- Job: close the bearing bores of a robot's passive pivots against dust and splashes. One design serves three places.
- Datum: the housing's outer face, 86 mm across; depths run inward.
- Bore: 62 mm, with a 2.75 mm chamfer at its mouth for an O-ring of 2 mm cord.
- Threads: three M4 on a 74 mm circle, equally spaced.
- At two places the cap also holds the bearing's outer ring, whose face is 6 mm deep, through a ring-shaped shim pack, 55 × 62, nominally 0.5 mm thick and picked at assembly to preload the tapered roller bearings. Thrust there is up to about 2.5 kN outward in work, and 6 kN in an emergency stop.
- At the third, the bearing is 8 mm deep and needs no support.
- A 41 mm washer on the shaft turns inside and comes within 1 mm of the datum face.
- Number: 900 a year.

One cap for all three places means designing for the harder job, which is holding a bearing. The spigot is 5.5 mm long: with the 0.5 mm shim it just reaches the ring at 6 mm, and at the third place it stays 2.5 mm clear.

The spigot is hollowed to 55 mm. That leaves a rim which matches the shim and gives the 41 mm washer room to turn. The recess ends level with the flange's underside, 1 mm from the washer.

The flange is 82 mm across and 3 mm thick, within the housing's face. It squeezes the O-ring into the chamfer, so the cap needs no groove. Three screws share the thrust, 0.83 kN each in work and 2 kN in an emergency stop.

6061-T6 turns quickly from bar. Spigot and recess are cut in one chucking, so the rim presses evenly, and the screw holes are drilled in a jig.

The model, in OpenSCAD:

```openscad
// Pivot cap.

$fn = 192;

PLAY = 0.03;
LEAD = 0.5;  // lead-in chamfer
CLEAR = 4.5;  // clearance hole for M4
ROLLER_BEARING_D = 62;
CUP_SHOULDER = 55;
CAP_D = 82;
CAP_T = 3;
CAP_SPIGOT = 5.5;
CAP_PCD = 74;
SPIGOT_D = ROLLER_BEARING_D - PLAY;
eps = 0.01;

// The outside of the cap; each outer corner gets its lead-in.
module outside() {
    rotate_extrude()
        polygon([
            [0, -CAP_SPIGOT],
            [SPIGOT_D / 2 - LEAD, -CAP_SPIGOT],
            [SPIGOT_D / 2, -CAP_SPIGOT + LEAD],
            [SPIGOT_D / 2, 0],
            [CAP_D / 2 - LEAD, 0],
            [CAP_D / 2, LEAD],
            [CAP_D / 2, CAP_T - LEAD],
            [CAP_D / 2 - LEAD, CAP_T],
            [0, CAP_T]
        ]);
}

module bore() {
    translate([0, 0, -CAP_SPIGOT - eps])
        cylinder(d = CUP_SHOULDER, h = CAP_SPIGOT + eps);
}

module holes() {
    for (k = [0 : 2])
        rotate([0, 0, 90 + 360 * k / 3])
            translate([CAP_PCD / 2, 0, -1])
                cylinder(d = CLEAR, h = CAP_T + 1 + LEAD);
}

difference() {
    outside();
    bore();
    holes();
}
```
